The forearm of a welding robot turns on a 64-tooth spur gear, module 1.5, 20°, driven by a 24-tooth pinion. Design the thin second gear that lies against it and takes the play out of the mesh.

Datum: the main gear's face. The shaft there is 59.94 mm in diameter, and a snap ring sits 7 mm from the face. Four 5 mm pins stand 5 mm out of the face. Each lies 37 mm out along one of four square axes and 7 mm to the side of it, clockwise as one looks at the face. A tooth of the main gear is centred on each axis. The play between main gear and pinion is 0.06 mm at the pitch circle.

Four coil springs, 5 mm in diameter and 14 mm long when fitted, must push between your gear and these pins. Each gives 48 N. Before the pinion goes in, the teeth must stay nearly in line.

It runs in grease and moves only by the play. 300 a year.

The springs give 4 × 48 × 0.037 = 7 N m, or about 150 N at the 48 mm pitch radius. That is light for the teeth, but they press on the pinion all the time, so wear decides. The gear is 42CrMo4, turned and hobbed, with hardened teeth and a finished 60 mm bore that turns freely on the shaft.

It is 6.95 mm thick, which leaves 0.05 mm between gear and snap ring. Four closed pockets, 8 mm wide and 5.4 mm deep, each hold a spring and its pin. A 1.55 mm floor keeps the springs in. About 4 mm of metal stays outside the pockets below the teeth, and 3 mm inside them at the bore.

Each pocket is 19.3 mm long: spring, pin and 0.3 mm. That last gap stops the gear from springing far round before the pinion is in. The pockets are turned by 0.07° against the teeth, to allow for the play that is taken up.

CAD program (CadQuery, mm):

```python
"""J4 split gear. z runs along the shaft, from the snap ring at z = 86 to the main gear's face at z = 93."""

import math
import cadquery as cq

LEAD = 0.5  # lead-in chamfer
BACKLASH = 0.03  # off each gear's teeth


def gear(plane, module, teeth, thinning=BACKLASH):
    """The outline of a 20 degree involute spur gear, one tooth on +x."""
    pitch, pressure = module * teeth / 2, math.radians(20)
    base, tip, root = pitch * math.cos(pressure), pitch + module, pitch - module * 1.25
    involute = lambda r: math.sqrt(r * r / base**2 - 1) - math.acos(base / r)
    half = lambda r: (module * math.pi / 2 - thinning) / (2 * pitch) + involute(pitch) - involute(r)
    at = lambda r, a: (r * math.cos(a), r * math.sin(a))
    foot, step = root + 0.3 * module, math.tau / teeth
    middle, toe = (foot + tip) / 2, half(foot) + 0.2 * module / root
    outline = plane.moveTo(*at(root, -toe))
    for k in range(teeth):
        a = k * step
        if k:
            outline = outline.lineTo(*at(root, a - toe))
        outline = (
            outline.lineTo(*at(foot, a - half(foot)))
            .threePointArc(at(middle, a - half(middle)), at(tip, a - half(tip)))
            .threePointArc(at(tip, a), at(tip, a + half(tip)))
            .threePointArc(at(middle, a + half(middle)), at(foot, a + half(foot)))
            .lineTo(*at(root, a + toe))
        )
    return outline.close()


J4_MODULE = 1.5
J4_TEETH = 64
SPLIT_X = (86, 92.95)
SPLIT_TURN = math.degrees(4 * BACKLASH / (J4_MODULE * J4_TEETH))
SPRING_R = 37
SPRING_D = 5
SPRING_FITTED = 14
SPRING_PIN_D = 5

SPLIT_BORE = 60
POCKET_FLOOR, POCKET_END = SPLIT_X[1] - SPRING_D - 0.4, (SPRING_FITTED + SPRING_PIN_D) / 2

spring_pocket = (
    cq.Workplane("XY", origin=(0, 0, POCKET_FLOOR))
    .moveTo(SPRING_R, 0.15)
    .rect(8, 2 * POCKET_END + 0.3)
    .extrude(SPLIT_X[1] - POCKET_FLOOR)
    .edges("|Z")
    .fillet(1.6)
)

split_gear = (
    gear(cq.Workplane("XY", origin=(0, 0, SPLIT_X[0])), J4_MODULE, J4_TEETH)
    .moveTo(0, 0)
    .circle(SPLIT_BORE / 2)
    .extrude(SPLIT_X[1] - SPLIT_X[0])
    .faces(">Z")
    .edges(cq.selectors.NearestToPointSelector((0, 0, SPLIT_X[1])))
    .chamfer(LEAD)
)
for k in range(4):
    split_gear = split_gear.cut(spring_pocket.rotate((0, 0, 0), (0, 0, 1), 90 * k + SPLIT_TURN))

result = split_gear
```
